Inside a sealed, dry camera housing, a small zoom camera tilts between the legs of a yoke. We need the piece that holds the camera's barrel and turns with it.

The datum is where the lens axis crosses the tilt axis. The barrel is 22 mm in diameter. The yoke's bushes have flanges whose faces are 41 mm apart along the tilt axis, centred on the datum. Two trunnions of 6 mm come in through the bushes and end 11.3 mm from the datum. One is a plain pin that stays for good. The other belongs to the drive gear, is turned 0.03 mm under size, has a flat 2.5 mm from its axis, and must come out again for repair. With the camera level, the flat faces the way the lens looks; it runs from the trunnion's end to 17 mm from the datum.

The drive can push with 0.6 N m against its end stop. The camera weighs 35 g. It must be possible to turn and slide the barrel to set the picture, then lock it. Ten a year.

The collar needs a true bore with two cross holes in line through its centre, which suits milling from 6061 bar. Anodising it black keeps reflections down.

It is 40.8 mm wide, so it runs between the bush flanges with 0.1 mm on each side and cannot drift along the axis. Height is 28 mm, which leaves 3 mm of wall above and below the 22 mm bore. It is 12 mm thick, twice the trunnion's diameter.

Both 6 mm holes are reamed through to the bore. One holds the plain pin by a press fit. Over the other, an M3 set screw presses on the gear trunnion's flat. At 0.6 N m the flat turns against the edge of the screw's tip, 1 mm off centre, with about 600 N, which an M3 carries.

A second M3 thread comes up through the lower wall and locks the barrel once the picture is level and in place.

The part in CadQuery (millimetres):

```python
"""Lens collar. The origin is the datum; the lens looks along +z, +y is up, and the gear's trunnion comes in from +x."""

import cadquery as cq

TRUNNION_D, COLLAR_W, COLLAR_H, COLLAR_T, LENS_D = 6, 40.8, 28, 12, 22
SCREW_D = 3
COLLAR_SCREW_X = LENS_D / 2 + 3.5


def make_lens_collar():
    collar = (
        cq.Workplane("XY")
        .box(COLLAR_W, COLLAR_H, COLLAR_T)
        .edges("|Z")
        .fillet(5)
    )
    lens_bore = cq.Workplane("XY").circle(LENS_D / 2).extrude(COLLAR_T, both=True)
    trunnion_bores = cq.Workplane("YZ").circle(TRUNNION_D / 2).extrude(COLLAR_W, both=True)

    # The tapped holes run from the collar's faces into the trunnion bore and the lens bore
    trunnion_screw = (
        cq.Workplane("XY")
        .center(COLLAR_SCREW_X, 0)
        .circle(SCREW_D / 2)
        .extrude(COLLAR_T / 2 + 1)
    )
    lens_screw = cq.Workplane("XZ").circle(SCREW_D / 2).extrude(COLLAR_H / 2 + 1)

    return collar.cut(lens_bore).cut(trunnion_bores).cut(trunnion_screw).cut(lens_screw)


result = make_lens_collar()
```
